This is the main piece of a large adjustable wrench: fixed jaw, head and handle. Measure x along the sliding jaw's travel from the fixed gripping face, y from the head's front toward the hand.

- Grips hexagons of 36 to 65 mm.
- Sliding jaw: 15.8 mm round slide, axis at y 23.5, from x -28 to 55 when shut, on a 9.8 mm web; travel 65.9 mm. Shut, the web enters the fixed jaw, from y -14.4 at its face to y 0.5 at x -17.
- Thumb worm: 32 mm across, axis at y 43, between walls at x 36 and 71, reached from both sides.
- Worm pin: 9.85 mm shank, 11.1 mm knurled head, from x 24.5 to 94.5, pressed in for good.
- Proof: 43.3 kN on the gripping face at y -45, the worm's equal thrust on the wall at x 71, and a 2,600 N hand pull at 0.5 m. Turned the other way, the sliding jaw takes its 43.3 kN at y -45 and pries in the guide with 3.2 kN·m.
- A soft grip covers the handle; it hangs on an 18 mm peg.
- Opening readable in millimetres, at the sliding jaw's corner beside the guide, 25 mm behind its gripping face.
- Wet, muddy work; 20,000 a year, cheap.

The load calls for hard, tough steel and the volume pays for dies, so the body is drop forged in 42CrMo4, machined, hardened to about 45 HRC and chrome plated. The parting runs through mid-thickness, with 7° of draft.

The head is 28 mm thick at the guide, which leaves almost 6 mm of metal above and below the 16 mm bore. A 10 mm slot opens the bore to the front, and its floor slopes out through the fixed jaw's face to take the web.

The window's front corners have 5 mm radii because the prying load turns there. Its front wall slants back 2 mm at the end where the slide's tail bears at full opening, which keeps the lips wide. The forging is left solid across this part until the guide is drilled.

The pin hole is drilled from one side and ends blind, so its cone stops the pin. The handle is 13 mm thick and ends in a 26 mm eye, which leaves room for a lining. A millimetre scale is engraved beside the guide.

The part in CadQuery (millimetres):

```python
"""Body."""

import cadquery as cq
from math import radians, tan

DRAFT, EDGE_R, CROWN_R = 7, 2, 12
CLEAR = 16  # above the thickest section
MILL_STOCK = 1
FACE_STOCK = 3  # at the parting, so that draft and edge radius are milled away
OPENING = 65
TIP_Y, TIP_R, HEAD_X = -59.5, 3, 99.5
FRONT_HALF, TAPER = 12, 4.5  # the ground faces: half the thickness at y = 0, and their slope
RIDGE_Y, RIDGE_R = 22, 12  # the thickest line of the forging
THROAT_Y, THROAT_ANGLE, THROAT_R = -9, 30, 12  # the throat takes the corner of an ISO 4032 nut, up to M42
CORNER_R = 6  # the end mill leaves the throat's corner round, which eases the jaw's root
FIXED_BACK = [(-33.5, 22, 22), (-30, -26, 100), (-4, TIP_Y, TIP_R)]
HANDLE_ANGLE, HANDLE_X = 22.5, 31
NECK_W, END_W, HANDLE_HALF = 39.5, 48, 6.5  # the steel under the grip
SHOULDER_AT, SHOULDER_R, NECK_AT, NECK_R = 81, 110, 108, 110
FLAT_Y = 110  # here the head has thinned to the handle
EYE_AT, EYE_D = 516, 26
GUIDE_Y, GUIDE_D, SLOT_W, LIP_R = 23.5, 16, 10, 1
SLOT_FLOOR = -1  # the keyhole runs right through the head
POCKET_Y, POCKET_H, POCKET_R = -17, 28, 2.5  # the slot slopes out through the jaw's face, its floor clear of the throat's corner
WINDOW_X0, WINDOW_X1, WINDOW_Y0, WINDOW_Y1 = 36, 71, 18.5, 60
RAIL_R, WINDOW_R = 5, 3  # the window's corners at the roots of the rails, and at the back
LIP_GAIN = 2  # the front wall slants back to where the slide's tail bears, which keeps the lips wide there
FLARE_Z, FLARE_FRONT, FLARE_SIDE, FLARE_BACK = 11.5, 2, 3.5, 8  # above the guide the window opens out for the thumb
BRIDGE_Y, BRIDGE_Z = 33.5, 9.5  # the forging stays solid across the window until the guide is drilled
ZERO_X, TICK_PITCH, TICKS, TICK_Y, TICK_DEPTH, TICK_W = 25, 1, range(OPENING + 1), 1.5, 0.15, 0.35
TICK_SHORT, TICK_MID, TICK_LONG = 5, 7, 9.5
PIN_Y, PIN_END_X, PIN_HEAD_D = 43, 94.5, 11
BORE_D = 10
PIN_L, PIN_TIP_D, DRILL_POINT = 70, 5, 118  # pressed home, the pin's pointed tip stops on the cone of its blind hole
SEAT_L = 15
JAW_R = 5
HANDLE = cq.Location((HANDLE_X, 0, 0), (0, 0, 1), -HANDLE_ANGLE)
UPPER_FACE = cq.Plane(cq.Location((0, 0, FRONT_HALF), (1, 0, 0), TAPER))
FLARE_FOOT = cq.Location((0, 0, FLARE_Z), (1, 0, 0), -TAPER)


def slope(angle):
    return tan(radians(angle))


THROAT_X = -THROAT_Y / slope(THROAT_ANGLE)
POINT = slope(90 - DRILL_POINT / 2)


def on_handle(across, along):
    return (HANDLE * cq.Location((across, along, 0))).toTuple()[0][:2]


def forged_half(y):
    """Half the thickness over the tapered faces as forged."""
    return FRONT_HALF + MILL_STOCK + y * slope(TAPER)


def tick_length(n):
    return TICK_SHORT if n % 5 else TICK_MID if n % 10 else TICK_LONG


def above(plane):
    """A block that fills the space above a plane."""
    return cq.Workplane(plane).box(4 * EYE_AT, 4 * EYE_AT, EYE_AT, centered=(True, True, False))


def outline(corners):
    points = [cq.Vector(corner[0], corner[1], 0) for corner in corners]
    face = cq.Face.makeFromWires(cq.Wire.makePolygon(points, close=True))
    for x, y, radius in (corner for corner in corners if len(corner) == 3):
        nearest = cq.selectors.NearestToPointSelector((x, y, 0))
        face = face.fillet2D(radius, nearest.filter(face.Vertices()))
    return cq.Sketch().face(face.outerWire())


def inset(corners, distance):
    """The corners of a counterclockwise outline with its walls, straight and round, moved inward."""
    points = [cq.Vector(x, y, 0) for x, y, _ in corners]
    moved = []
    for i, (_, _, radius) in enumerate(corners):
        arriving = (points[i] - points[i - 1]).normalized()
        leaving = (points[(i + 1) % len(points)] - points[i]).normalized()
        turn = arriving.cross(leaving).z
        point = points[i] + (leaving - arriving) * (distance / turn)
        moved.append((point.x, point.y, radius - distance if turn > 0 else radius + distance))
    return moved


def drafted(plan, side, radius):
    """The half above the parting: a plan with draft and a crowned flank, as high as the side view, with a rounded rim."""
    top = outline(inset(plan, CLEAR * slope(DRAFT))).moved(cq.Location((0, 0, CLEAR)))
    half = cq.Workplane("XY").placeSketch(outline(plan), top).loft(ruled=True).intersect(side)
    walls = half.faces().filter(lambda face: 0.05 < face.normalAt().z < 0.2).edges().vals()
    tops = half.faces().filter(lambda face: face.normalAt().z > 0.5).edges().vals()
    rim = [edge for edge in tops if any(edge.isSame(other) for other in walls)]
    return (
        half.newObject(rim).fillet(radius)
        .mirror("XY", union=True)
        .edges().filter(lambda edge: abs(edge.Center().z) < 0.01).fillet(CROWN_R)
        .intersect(above("XY"))
    )


def body_plan():
    end, end_r = EYE_AT + END_W / 2, END_W / 2 - 0.5
    return [
        (FACE_STOCK, TIP_Y, TIP_R), (FACE_STOCK, THROAT_Y - FACE_STOCK / 2, JAW_R),
        (THROAT_X + MILL_STOCK, -FACE_STOCK, THROAT_R), (HEAD_X, -FACE_STOCK, JAW_R),
        (*on_handle(NECK_W / 2, NECK_AT), NECK_R), (*on_handle(END_W / 2, end), end_r),
        (*on_handle(-END_W / 2, end), end_r), (*on_handle(-NECK_W / 2, SHOULDER_AT), SHOULDER_R), *FIXED_BACK]


def body_side():
    front, back = TIP_Y - CLEAR, EYE_AT + END_W
    return (
        cq.Workplane("YZ", origin=(-EYE_AT, 0, 0))
        .moveTo(front, 0)
        .lineTo(back, 0)
        .lineTo(back, HANDLE_HALF)
        .lineTo(FLAT_Y, HANDLE_HALF)
        .tangentArcPoint((RIDGE_Y, forged_half(RIDGE_Y)), relative=False)
        .lineTo(front, forged_half(front))
        .close()
        .extrude(2 * EYE_AT)
        .edges("|X").edges(">Z").fillet(RIDGE_R)
    )


def with_eye(half, diameter, radius):
    """The hanging hole, with draft and a rounded mouth."""
    x, y = on_handle(0, EYE_AT)
    eye = cq.Solid.makeCone(diameter / 2, diameter / 2 + CLEAR * slope(DRAFT), CLEAR, cq.Vector(x, y, 0))
    mouth = cq.selectors.NearestToPointSelector((x, y, HANDLE_HALF))
    return half.cut(eye).edges(mouth).fillet(radius)


def window(front=0, side=0, back=0):
    """The window's outline, with its walls moved outward."""
    x0, x1, y0, y1 = WINDOW_X0 - side, WINDOW_X1 + side, WINDOW_Y0 - front, WINDOW_Y1 + back
    return outline([(x0, y0 + LIP_GAIN, RAIL_R), (x1, y0, RAIL_R), (x1, y1, WINDOW_R), (x0, y1, WINDOW_R)])


def keyhole(diameter, width, floor, reach):
    slot = cq.Workplane("XY").box(2 * reach, GUIDE_Y - floor, width).translate((0, (GUIDE_Y + floor) / 2, 0))
    return (
        cq.Workplane("YZ", origin=(-reach, GUIDE_Y, 0))
        .circle(diameter / 2)
        .extrude(2 * reach)
        .union(slot)
        .edges("|X").filter(lambda edge: 0 < edge.Center().y < GUIDE_Y).fillet(LIP_R)
    )


def body_forging():
    waist = -MILL_STOCK - FLARE_Z * slope(DRAFT)
    bridge = outline([(0, 0), (BRIDGE_Y, 0), (BRIDGE_Y - BRIDGE_Z * slope(DRAFT), BRIDGE_Z, JAW_R), (GUIDE_Y, BRIDGE_Z, WINDOW_R),
                      (GUIDE_Y - GUIDE_D / 2, CLEAR), (0, CLEAR)])
    punch = (
        cq.Workplane("XY")
        .placeSketch(
            window(waist, waist, waist),
            window(-MILL_STOCK, -MILL_STOCK, -MILL_STOCK).moved(FLARE_FOOT),
            window(FLARE_FRONT, FLARE_SIDE, FLARE_BACK).moved(cq.Location((0, 0, CLEAR))),
        )
        .loft(ruled=True)
        .cut(cq.Workplane("YZ").placeSketch(bridge).extrude(HEAD_X))
    )
    half = with_eye(drafted(body_plan(), body_side(), EDGE_R), EYE_D, EDGE_R)
    return half.cut(punch).mirror("XY", union=True)


def make_body():
    far, bore, head, tip = HEAD_X + CLEAR, BORE_D / 2, PIN_HEAD_D / 2, PIN_TIP_D / 2
    ground = above(UPPER_FACE)
    body = body_forging().cut(ground).cut(ground.mirror("XY"))

    mouth = outline([(0, -far), (far, -far), (far, 0), (THROAT_X, 0, THROAT_R), (0, THROAT_Y, CORNER_R)])
    body = body.cut(cq.Workplane("XY", origin=(0, 0, -CLEAR)).placeSketch(mouth, window()).extrude(2 * CLEAR))
    body = body.cut(keyhole(GUIDE_D, SLOT_W, SLOT_FLOOR, far))

    pocket = (  # room for the sliding jaw's web
        cq.Workplane("XY")
        .box(2 * far, POCKET_H, SLOT_W, centered=(True, False, True))
        .edges("|X").fillet(POCKET_R)
        .rotate((0, 0, 0), (0, 0, 1), -THROAT_ANGLE)
        .translate((0, POCKET_Y, 0))
    )
    body = body.cut(pocket)

    pin = (  # the pin's seat, and its bore, which ends blind in the far wall
        cq.Workplane("XY", origin=(PIN_END_X, PIN_Y, 0))
        .polyline([(CLEAR, 0), (CLEAR, head), (-SEAT_L, head), (-SEAT_L - (head - bore) * POINT, bore),
                   (-PIN_L + (bore - tip) * POINT, bore), (-PIN_L - tip * POINT, 0)])
        .close()
        .revolve(360, (0, 0, 0), (1, 0, 0))
    )
    body = body.cut(pin)

    scale = cq.Workplane(UPPER_FACE)
    for n in TICKS:
        scale = (
            scale.pushPoints([(ZERO_X + n * TICK_PITCH, (TICK_Y + tick_length(n)) / 2)])
            .slot2D(tick_length(n) - TICK_Y + TICK_W, TICK_W, 90)
        )
    return body.cut(scale.extrude(-TICK_DEPTH, taper=45))


result = make_body()
```
